Twenty of these are needed each year, two to a pod, to hold up the front of the cabin's waist rail. Each stands upright on an aluminium floor, directly over a 38 mm chassis tube, and meets the flat underside of a 25.4 mm square aluminium rail 453.2 mm above it; both joints are permanent. A 100 kg rider may lean full weight, 1,000 N, on the rail above one post, and a harness plug with a flat adhesive foot 24 mm wide sits on the post's rear face, 237 mm above the floor.

A straight square tube, sawn to 453.2 mm and TIG welded at both ends, is all the job needs. I take 25.4 x 3.175 mm 6061-T6. It is as wide as the rail it carries, so the rail covers nearly all of its end, and its flat face gives the plug's 24 mm foot full support, which a round tube wouldn't.

Strength doesn't set the size. The rider's 1,000 N on 282 mm² is 3.5 MPa, and the Euler buckling load is 79 kN (π² × 69,000 × 23,700 / 453²). The 3.175 mm wall is easy to weld to the thicker floor without burning through.

Both ends are cut square, because floor and rail are level, and there are no holes. The same piece serves left and right.

The model, in build123d:

```python
"""Front post."""

from build123d import *

PLATE_X = 224
AXLE_PLATE_T = 12.7
CASTOR_H = 128
CASTOR_PAD_T = 3
BASE_TUBE = (38.1, 3.175)
POST_TUBE = (25.4, 3.175)
BEAM_T = 9.53
FLOOR_T = 4.76
RAIL_X = PLATE_X - AXLE_PLATE_T - BASE_TUBE[0] / 2
RAIL_BOTTOM = CASTOR_H + CASTOR_PAD_T + BEAM_T
RAIL_TOP = RAIL_BOTTOM + BASE_TUBE[0]
FLOOR_Z = RAIL_TOP + FLOOR_T
FRONT_Y = 249
WAIST_Z = 662
WAIST_UNDER = WAIST_Z - POST_TUBE[0]
FRONT_POST = [(RAIL_X, FRONT_Y, FLOOR_Z), (RAIL_X, FRONT_Y, WAIST_UNDER)]


def sawn(size, wall, length, mitres=(0, 0), round_bar=False):
    """Square tube or round bar along z; a mitre tilts its end about y."""
    with BuildPart() as part:
        with BuildSketch():
            if round_bar:
                Circle(size / 2)
            else:
                Rectangle(size, size)
                Rectangle(size - 2 * wall, size - 2 * wall, mode=Mode.SUBTRACT)
        extrude(amount=length + size, both=True)
        for z, mitre, keep in zip((0, length), mitres, (Keep.TOP, Keep.BOTTOM)):
            split(bisect_by=Plane((0, 0, z), z_dir=Vector(0, 0, 1).rotate(Axis.Y, -mitre)), keep=keep)
    return part.part


def lean_of(ends):
    foot, head = (Vector(end) for end in ends)
    return (head - foot).length, (head - foot).get_angle(Vector(0, 0, 1))


section = POST_TUBE
ends = FRONT_POST

length, lean = lean_of(ends)

result = sawn(*section, length, (lean, lean))
```
